- Joins a drone's landing leg to the middle of its skid.
- Datum: where the two tube axes cross at right angles; z up the leg, y along the skid.
- Skid: carbon tube, 18 mm outside, passing straight through.
- Leg: carbon tube, 20 mm outside, its end at z = 15. It has a 3.1 mm cross hole along x at z = 27.
- The leg leans 10 degrees sideways; the ground is 16 mm below the skid's axis.
- Neither tube may turn or slip.
- Hard landing: 500 N upward on the skid, 114.5 mm from the leg.
- Grass, grit and dew.
- 240 a year.

One screw should grip both tubes. A 2.5 mm slit therefore runs fore and aft from the skid bore up to z = 32.5, and an M3 screw crosses it at z = 11.5, between the skid tube and the leg's end. Tightening it closes both bores, which are 0.05 mm over the tubes. A 3 mm cross hole at z = 27 takes a pin that keys the leg.

The skid is round, so the fitting can turn on it to the leg's lean and needs no angle of its own.

The leg socket and a ball below it are turned; milling then cuts the ball to a 23 mm sleeve, 26 mm long. Both sockets have walls of about 2.5 mm. The sleeve stays 4.5 mm off the ground.

The landing puts 57 N m through the slit body. I estimate 340 MPa at the slit's root, still to be tested, so the material is 7075-T6, which yields at about 500.

CAD program (FreeCAD, mm):

```python
"""Tee fitting."""

import math
import FreeCAD as App
import Part
from FreeCAD import Vector

LEG_TUBE = 20
SKID_TUBE = 18
LEG_TUBE_FROM = 15
TEE_HALF, TEE_H, TEE_R, TEE_SLEEVE, TEE_SLIT, TEE_SLIT_TOP = 13, 41, 12.5, 23, 2.5, 32.5
TEE_SCREW_Z, TEE_PIN_Z, TEE_PLAY = 11.5, 27, 0.05  # one screw pinches both tubes, and a pin keys the leg
TEE_WELL, TEE_WELL_Z = 6, 7  # a hole in the socket's floor, into which the slit runs out from both sides
X, Y, Z = Vector(1, 0, 0), Vector(0, 1, 0), Vector(0, 0, 1)
CLEAR = {2: 2.4, 2.5: 2.9, 3: 3.4, 4: 4.5}


def turned(profile):
    """Revolves corners (r, z) about Z."""
    points = [Vector(r, 0, z) for r, z in profile]
    return Part.Face(Part.makePolygon(points + points[:1])).revolve(Vector(), Z, 360)


def make_tee_blank():
    """As turned: the leg's socket on a ball, whose faces at both ends are the sleeve's rings."""
    sleeve = TEE_SLEEVE / 2
    ball = math.hypot(sleeve, TEE_HALF)
    neck = math.sqrt(ball ** 2 - TEE_R ** 2)
    blank = Part.makeSphere(ball, Vector(), Z, 0, 90, 360)
    blank = blank.fuse(Part.makeCylinder(ball, sleeve, Vector(0, 0, -sleeve)))
    blank = blank.fuse(turned([(0, neck), (TEE_R, neck), (TEE_R, TEE_H - 0.6), (TEE_R - 0.6, TEE_H), (0, TEE_H)]))
    blank = blank.removeSplitter()
    socket = (LEG_TUBE + TEE_PLAY) / 2
    blank = blank.cut(Part.makeCylinder(socket, TEE_H - LEG_TUBE_FROM, Vector(0, 0, LEG_TUBE_FROM)))
    blank = blank.cut(Part.makeCone(socket, socket + 0.4, 0.4, Vector(0, 0, TEE_H - 0.4)))
    # the well's seam faces the slit
    well = Part.makeCylinder(TEE_WELL / 2, LEG_TUBE_FROM - TEE_WELL_Z, Vector(0, 0, TEE_WELL_Z))
    return blank.cut(well.rotated(Vector(), Z, 90))


def make_tee_outline():
    """The tee's outline across the skid tube, round below."""
    sleeve = TEE_SLEEVE / 2
    r = sleeve - 0.01
    c = sleeve - r
    m = c + r * math.sqrt(0.5)
    half = [(sleeve, -c), (sleeve, 1), (TEE_R + 0.5, 13), (TEE_R + 0.5, TEE_H)]
    points = half + [(-x, z) for x, z in reversed(half)]
    sides = Part.makePolygon([Vector(x, -TEE_HALF, z) for x, z in points])
    right = Part.Arc(Vector(c, -TEE_HALF, -sleeve), Vector(m, -TEE_HALF, -m), Vector(sleeve, -TEE_HALF, -c))
    left = Part.Arc(Vector(-sleeve, -TEE_HALF, -c), Vector(-m, -TEE_HALF, -m), Vector(-c, -TEE_HALF, -sleeve))
    bottom = Part.LineSegment(Vector(-c, -TEE_HALF, -sleeve), Vector(c, -TEE_HALF, -sleeve))
    return Part.Face(Part.Wire([right.toShape()] + sides.Edges + [left.toShape(), bottom.toShape()]))


def make_slit():
    """The slit, from within the skid tube's bore up to its round end."""
    r = TEE_SLIT / 2
    top = TEE_SLIT_TOP - r
    a, b = Vector(-r, -TEE_HALF, top), Vector(r, -TEE_HALF, top)
    sides = Part.makePolygon([b, Vector(r, -TEE_HALF, 0), Vector(-r, -TEE_HALF, 0), a])
    end = Part.Arc(a, Vector(0, -TEE_HALF, TEE_SLIT_TOP), b).toShape()
    return Part.Face(Part.Wire(sides.Edges + [end])).extrude(Y * (2 * TEE_HALF))


tee = make_tee_blank().common(make_tee_outline().extrude(Y * (2 * TEE_HALF)))

bore = (SKID_TUBE + TEE_PLAY) / 2
tee = tee.cut(Part.makeCylinder(bore, 2 * TEE_HALF, Vector(0, -TEE_HALF, 0), Y))
tee = tee.cut(Part.makeCone(bore + 0.4, bore, 0.4, Vector(0, -TEE_HALF, 0), Y))
tee = tee.cut(Part.makeCone(bore, bore + 0.4, 0.4, Vector(0, TEE_HALF - 0.4, 0), Y))

tee = tee.cut(make_slit())

tee = tee.cut(Part.makeCylinder(5.8 / 2, 2, Vector(TEE_R - 0.5, 0, TEE_SCREW_Z), X))
tee = tee.cut(Part.makeCylinder(3 / 2, 2 * TEE_R, Vector(-TEE_R - 0.5, 0, TEE_SCREW_Z), X))
tee = tee.cut(Part.makeCylinder(CLEAR[3] / 2, TEE_R - 0.5, Vector(0, 0, TEE_SCREW_Z), X))
tee = tee.cut(Part.makeCylinder(3 / 2, 2 * TEE_R + 2, Vector(-TEE_R - 1, 0, TEE_PIN_Z), X))

result = tee
Part.show(result)
```
